A robot wheel has to be driven from a gearmotor shaft and come off for service. This part joins the two; we build 900 a year.

Measure along the axis from the gearmotor's face. The shaft is 6 in diameter and ends at 35, with a flat 2.5 from its axis from 7 onward. Mounting screw heads, on a 24 square, reach to 5.4. The wheel's bore runs from 23.5 to 42.5: round, 14 in diameter, with two flats 10.6 apart. On the motor side it is approached through a 28 mm opening. A cap closes the outer end and must clamp the wheel firmly against this part. It has a pocket 10.2 × 8.5 and 2 deep to stop it turning, and an M6 screw through it whose tip reaches back to 36.1.

Peak torque is 1.7 N m, reversing. The wheel carries up to 120 N. Play at the wheel should stay below 1°.

It is one piece turned from aluminium bar, 38 mm long, in three steps. The 20 mm collar passes the wheel's 28 mm opening and gives the wheel a shoulder at 23.5. Its 7 mm wall holds two M4 × 6 set screws at right angles, one on the shaft's flat. At peak torque the tip's edge, 1.25 mm off the axis, takes 1,700 / 1.25 = 1.4 kN, or 155 MPa in the screw.

The spigot is 13.85 mm round with milled flats 10.55 apart. That slides by hand and leaves about 0.6° of play. It ends 0.5 mm short of the wheel's outer face, so the cap clamps the wheel and not the hub. A 1.2 mm taper leads the wheel on.

The nose, 10 mm with flats 8.4 apart, enters the cap's pocket. It is tapped M6 beyond the shaft's end. All four flats are milled in one set-up, so wheel and cap stay in line.

The part in OpenSCAD (millimetres):

```openscad
// Hub. Collar with two set screws, a spigot whose two flats drive the wheel, and a nose tapped M6 whose two flats key the cap.
// z = 0 is the collar's motor end, 6 from the gearmotor's face; z points outward.

$fn = 96;

SHAFT_D = 6;
COLLAR_D = 20;
COLLAR_L = 17.5;
SET_SCREW_Z = 5;
SPIGOT_D = 14;
SPIGOT_AF = 10.6;
SPIGOT_PLAY = 0.15;
FLAT_PLAY = 0.05;
SPIGOT_LEAD = 1.2;
NOSE_D = 10;
NOSE_AF = 8.4;
NOSE_L = 2;
HUB_GAP = 0.5;
ROW_PITCH = 19;
HUB_SHOULDER = COLLAR_L + ROW_PITCH - HUB_GAP;
HUB_L = HUB_SHOULDER + NOSE_L;

spigot = (SPIGOT_D - SPIGOT_PLAY) / 2;

// A half section (radius, z), revolved about z.
module turned(points) {
    rotate_extrude() polygon(points);
}

// Everything outside two flats, from start outward.
module flats(across, start) {
    for (side = [-1, 1])
        translate([-SPIGOT_D / 2, side * (across + SPIGOT_D) / 2 - SPIGOT_D / 2, start])
            cube([SPIGOT_D, SPIGOT_D, HUB_L]);
}

difference() {
    turned([
        [SHAFT_D / 2 + 0.4, 0],
        [COLLAR_D / 2 - 0.5, 0],
        [COLLAR_D / 2, 0.5],
        [COLLAR_D / 2, COLLAR_L - 0.3],
        [COLLAR_D / 2 - 0.3, COLLAR_L],
        [spigot, COLLAR_L],
        [spigot, HUB_SHOULDER - SPIGOT_LEAD],
        [NOSE_D / 2, HUB_SHOULDER],
        [NOSE_D / 2, HUB_L - 0.4],
        [NOSE_D / 2 - 0.4, HUB_L],
        [SHAFT_D / 2, HUB_L],
        [SHAFT_D / 2, 0.4]
    ]);

    flats(SPIGOT_AF - FLAT_PLAY, COLLAR_L);
    flats(NOSE_AF, HUB_SHOULDER);

    for (turn = [[-90, 0, 0], [0, 90, 0]])
        translate([0, 0, SET_SCREW_Z])
            rotate(turn)
                cylinder(r = 2, h = COLLAR_D);
}
```
